A ball screw's matched pair of angular contact bearings, back to back, sits in an aluminium block. A lock nut on the screw has already drawn the inner rings together, which sets the preload; the outer rings are still to be clamped in the block. Design the part that clamps them. From the bearings' top face, the block has an M28 × 1 thread from 1.5 mm up to its end at 6 mm; there a rubber buffer is glued on, which the moving rod may strike, so nothing may push on it from below. The outer ring is 26 mm outside and about 18 mm inside. The screw's 14 mm collar turns in the middle and must stay clear. When the strut pulls, up to 2,650 N bears on the part. It is fitted from above, and 240 are made a year.

Clamping from above into a thread asks for a threaded ring, turned from 303 stainless bar. It is 5.7 mm long and ends 0.3 mm below the block's face, clear of the buffer.

The nose is 25.6 mm across and 0.6 mm long, so it meets the outer ring while the thread stays 0.6 mm clear of the shoulder around it. The bore is 20 mm, 3 mm clear of the screw's collar all round, and opens to 22 mm at the bearing. The ring therefore touches only the outer ring.

About 3.7 mm of thread carries the pull. Half of that cylinder is some 160 mm², so the aluminium thread sees 17 MPa at 2,650 N. The 1 mm pitch gets nearly four turns into that length. The ring only holds the outer rings in place, as the screw's lock nut has set the preload. Two holes, 2 mm wide and 2 mm deep, on a 23.5 mm circle take a pin spanner from above.

CAD program (CadQuery, mm):

```python
"""Thrust ring."""

import cadquery as cq

THRUST_OD = 26
THRUST_THREAD = 28


def clamp_ring(bore, thread, bearing, length, mouth):
    """A threaded ring whose nose presses on a bearing's outer ring; its mouth clears what turns."""
    outline = [*mouth, (bearing - 0.4, 0), (bearing - 0.4, 0.6), (thread, 0.6), (thread, length), (bore, length)]
    return (
        cq.Workplane("XZ")
        .polyline([(d / 2, z) for d, z in outline])
        .close()
        .revolve(360, (0, 0, 0), (0, 1, 0))
        .edges("%CIRCLE")
        .edges(cq.selectors.RadiusNthSelector(-1))
        .chamfer(0.5)
    )


THRUST_RING_L = 5.7
THRUST_RING_BORE = 20
SPANNER_HOLE = 2
SPANNER_DEPTH = 2


def spanner_holes(bore, thread):
    r = (bore + thread - 1) / 4
    return [(r, 0), (-r, 0)]


ring = clamp_ring(
    THRUST_RING_BORE,
    THRUST_THREAD,
    THRUST_OD,
    THRUST_RING_L,
    [(THRUST_RING_BORE, 1), (THRUST_RING_BORE + 2, 0)],
)

result = (
    ring.faces(">Z")
    .workplane(origin=(0, 0, THRUST_RING_L))
    .pushPoints(spanner_holes(THRUST_RING_BORE, THRUST_THREAD))
    .hole(SPANNER_HOLE, SPANNER_DEPTH)
)
```
